A gearmotor stands upright in the corner of a lifting carriage and turns the fork through a toothed belt. I need the plate that hangs it on the carriage's side wall and lets the belt be tensioned.

Datum is the motor's axis. The wall's inner face is 35 mm away. The wall has three horizontal slots, 11 x 6 mm, 26 mm apart and centred on the axis, for M5 screws from outside. The reducer has a 40 mm pilot, four M5 on a 52 mm circle and a 60 mm body, and it sits on top of the plate. Its mounting face is 5 mm above the slots' centre line, and the belt runs 22.5 mm below that line. The belt pulls with up to 630 N, 38 degrees away from the wall's direction, on a pulley of 25.5 mm pitch radius.

One per robot, 500 robots a year, indoors.

The belt pulls partly away from the wall: 630 × sin 38° = 390 N, acting 22.5 mm below the screws. That tilts the plate with 8.7 N·m. Against a half thickness of 5 mm, and with the direct pull added, it puts about 2.1 kN on three screws, or 0.7 kN each. The pull along the wall, 500 N at 35 mm from it, twists the plate about the motor's direction with 17 N·m, and the reducer's torque adds up to 630 N × 25.5 mm = 16 N·m. The plate then bears on one end of its edge, 7, 33 and 59 mm from the screws, and the 33 N·m add some 0.4 kN to the farthest one. That makes 1.1 kN, and M5 takes it.

So a flat plate is enough, and no angle bracket is needed. It is 10 mm S235, laser-cut and zinc-plated, with the 40 mm pilot seat bored on the mill. Its outline is a half round of radius 33 that runs straight to the wall, which leaves about 4 mm outside the reducer's screw holes.

The three M5 threads go into the edge that lies on the wall, at mid-thickness, with 2.5 mm of metal above and below. They are 7 mm deep. When the screws are loosened, the plate slides 3 mm either way in the wall's slots and tensions the belt.

CAD program (CadQuery, mm):

```python
"""Slew motor plate."""

import cadquery as cq

PITCH = {3: 0.5, 4: 0.7, 5: 0.8, 6: 1, 8: 1.25, 10: 1.5, 12: 1.75}  # ISO 261 coarse
CLEAR = {3: 3.4, 4: 4.5, 5: 5.5, 6: 6.6, 8: 9, 10: 11, 12: 13.5, 14: 15.5}  # ISO 273 medium

PLATE = 10
SMALL = dict(pilot=40, pcd=52)
SIDE_PLATE_Y = 355
SLEW_MOTOR_AT = (-41, -315)
SLEW_PLATE_SCREWS = (-26, 0, 26)


def blind_tap(body, plane, d, depth, points):
    """A thread of the given depth, drilled three pitches deeper."""
    start = body.copyWorkplane(cq.Workplane(plane))
    threaded = start.pushPoints(points).hole(d, depth)
    start = threaded.copyWorkplane(cq.Workplane(plane))
    return start.pushPoints(points).hole(round(d - PITCH[d] + 0.01, 1), depth + 3 * PITCH[d])


edge = PLATE / 2 - SIDE_PLATE_Y - SLEW_MOTOR_AT[1]
plate = (  # slides along the carriage's side to tension the belt
    cq.Workplane("XY")
    .moveTo(33, 0)
    .threePointArc((0, 33), (-33, 0))
    .lineTo(-33, edge)
    .lineTo(33, edge)
    .close()
    .extrude(-PLATE)
)
plate = plate.copyWorkplane(cq.Workplane("XY")).hole(SMALL["pilot"])
plate = (
    plate.copyWorkplane(cq.Workplane("XY"))
    .polarArray(SMALL["pcd"] / 2, 45, 360, 4)
    .hole(CLEAR[5])
)
front = cq.Plane(origin=(0, edge, 0), xDir=(1, 0, 0), normal=(0, -1, 0))
plate = blind_tap(plate, front, 5, 7, [(x, -PLATE / 2) for x in SLEW_PLATE_SCREWS])

result = plate
```
